Room air enters a freezer's machine compartment through an opening 380 mm wide and 330 mm high in a flat steel front panel, and a washable filter 410 × 360 × 10 mm covers that opening. Two of these parts, one along the filter's top edge and one along its bottom edge, guide the filter as the user slides it out sideways to rinse it, and keep it close to the panel's outer face, onto which the fan's draught also presses it. The filter weighs 150 g and comes back damp; 6,000 parts are needed a year.

The filter needs a slot open at both ends, and a Z-shaped strip makes one with two bends. One flange, 16 mm wide, is welded to the panel on the side away from the filter, where the spot welder reaches it. The other stands over the filter's edge by 12 mm.

The slot is 11.8 mm deep for a 10 mm filter, so a damp or slightly swollen frame still slides. The rail is 410 mm long, the filter's full width, so the edge is held all along.

The load is next to nothing, so thin stock will do: DC01 of 1.2 mm, folded with an inside radius of one thickness. It is powder-coated after welding, because water drips from the filter.

The model, in FreeCAD:

```python
"""Filter rail."""

import FreeCAD as App
import Part
from FreeCAD import Vector

COVER_T = 1.2
FILTER_W = 410
FILTER_T = 10


def bend_edges(shape, corners):
    """Edges along y through the given (x, z) corners."""
    return [e for e in shape.Edges
            if any(e.CenterOfMass.isEqual(Vector(x, 0, z), 1e-4) for x, z in corners)]


t = COVER_T
top = FILTER_T + 2.5 * t

inside = [(-t, t), (0, top - t)]
outside = [(0, 0), (-t, top)]

points = [(-16, 0), (0, 0), (0, top - t), (12, top - t),
          (12, top), (-t, top), (-t, t), (-16, t), (-16, 0)]
profile = Part.makePolygon([Vector(x, -FILTER_W / 2, z) for x, z in points])
sheet = Part.Face(profile).extrude(Vector(0, FILTER_W, 0))

# the inside radius is one thickness
sheet = sheet.makeFillet(t, bend_edges(sheet, inside))
sheet = sheet.makeFillet(2 * t, bend_edges(sheet, outside))

result = sheet
Part.show(result)
```
